Inside a hospital robot's locked cabinet, goods travel on two levels. The upper one is a removable shelf that staff lift out to wash or to set at another height.

- Supports: a pair of level ledges, each 20 mm wide and 256 mm long from front to back. Their inner edges are 276 mm apart and the cabinet's walls 316 mm.
- Depth of the cabinet: 273 mm.
- Door opening: 294 mm wide and 535 mm high. The shelf must pass it without tools.
- Load: 100 N, spread out, while the robot brakes and crosses sills. The shelf must neither slide off its ledges nor tip when goods stand at its front edge.
- Bare hands, wet cleaning, disinfectant.
- Quantity: 150 a year.

Wet cleaning and bare hands point to stainless steel with no coating to chip. I use 1.5 mm sheet, 310 mm wide and 264 mm deep. It covers 17 mm of each ledge and leaves 3 mm to each wall.

A flat sheet this thin would sag nearly 2 mm under 100 N between the ledges. Lips 15 mm high, bent down at front and rear, make the section as a whole about 37 times as stiff across that span, so the front and rear edges stay almost straight. The sheet between them is then carried on four sides, and its middle sags only about 0.5 mm. The lips also hook over the ledges' ends with about 2.5 mm of play, so the shelf can't slide out. Since the ledges reach almost from lip to lip, a load at the front edge can't tip it.

At 310 mm it is wider than the door opening. Tilted by 30° it measures about 276 mm across and passes.

Four 4.5 mm holes, 25 mm from the edges, hold the sheet down while its edges are chamfered and hang it in the passivating bath.

The model, in build123d:

```python
"""Shelf."""

import math
from build123d import *

sin, cos, tan = (lambda a, f=f: f(math.radians(a)) for f in (math.sin, math.cos, math.tan))
SIDES = (-1, 1)
CLEAR = {3: 3.4, 4: 4.5, 5: 5.5, 6: 6.6, 8: 9}  # clearance holes, ISO 273 medium
SHELF_T, SHELF_HALF, SHELF_Y, SHELF_LIP = 1.5, 155, (-190, 74), 15
SHELF_HOLE_IN = 25  # from its edges: four holes hold it down while it is chamfered, and hang it in the passivating bath


def fold(points, radii):
    """Straights and arcs of a line whose corners are rounded: (start, middle, end, radius), the radius 0 on a straight."""
    points, runs = [Vector(p) for p in points], []
    start = points[0]
    for before, corner, after, r in zip(points, points[1:], points[2:], radii):
        a, b = (corner - before).normalized(), (after - corner).normalized()
        half = a.get_angle(b) / 2
        enter, leave = corner - a * r * tan(half), corner + b * r * tan(half)
        runs += [(start, (start + enter) / 2, enter, 0), (enter, corner + (b - a).normalized() * r * (1 / cos(half) - 1), leave, r)]
        start = leave
    return runs + [(start, (start + points[-1]) / 2, points[-1], 0)]


def fold_edges(runs):
    return [Edge.make_three_point_arc(a, m, b) if r else Edge.make_line(a, b) for a, m, b, r in runs if (b - a).length > 1e-6]


def bent_section(points, radii, t):
    """The section of a sheet t thick, bent along this middle line."""
    with BuildSketch() as section:
        with BuildLine():
            for side in (Side.LEFT, Side.RIGHT):
                rim = []
                for k, p in enumerate(points):
                    ways = [(Vector(b) - Vector(a)).normalized() for a, b in zip(points, points[1:])][max(k - 1, 0):k + 1]
                    along = (ways[0] + ways[-1]).normalized()
                    rim.append(Vector(p) + Vector(-along.Y, along.X) * (t / 2 if side == Side.LEFT else -t / 2) / along.dot(ways[0]))
                turns = [math.copysign(t / 2, (b - a).cross(c - b).Z) for a, b, c in zip(rim, rim[1:], rim[2:])]
                add(fold_edges(fold(rim, [r - s if side == Side.LEFT else r + s for r, s in zip(radii, turns)])))
                if side == Side.LEFT:
                    left = rim
            Line(left[0], rim[0])
            Line(left[-1], rim[-1])
        make_face()
    return section.sketch.face()


def pairs(x, *ys):
    """Places left and right of the middle."""
    return [(side * x, y) for side in SIDES for y in ys]


def holes(points, d):
    """Through holes along z in the piece that is being built."""
    return [Solid.make_cylinder(d / 2, 2400, Plane((x, y, -1200))) for x, y in points]


SHELF_LINE = ([(y, z) for y, way in ((SHELF_Y[0] + SHELF_T / 2, 1), (SHELF_Y[1] - SHELF_T / 2, -1)) for z in (SHELF_T - SHELF_LIP, SHELF_T / 2)[::way]], [2 + SHELF_T / 2] * 2)
SHELF_HOLES = pairs(SHELF_HALF - SHELF_HOLE_IN, SHELF_Y[0] + SHELF_HOLE_IN, SHELF_Y[1] - SHELF_HOLE_IN)

with BuildPart() as shelf:
    extrude(Plane.YZ * bent_section(*SHELF_LINE, SHELF_T), SHELF_HALF, both=True)
    add(holes(SHELF_HOLES, CLEAR[4]), mode=Mode.SUBTRACT)

result = shelf.part
```
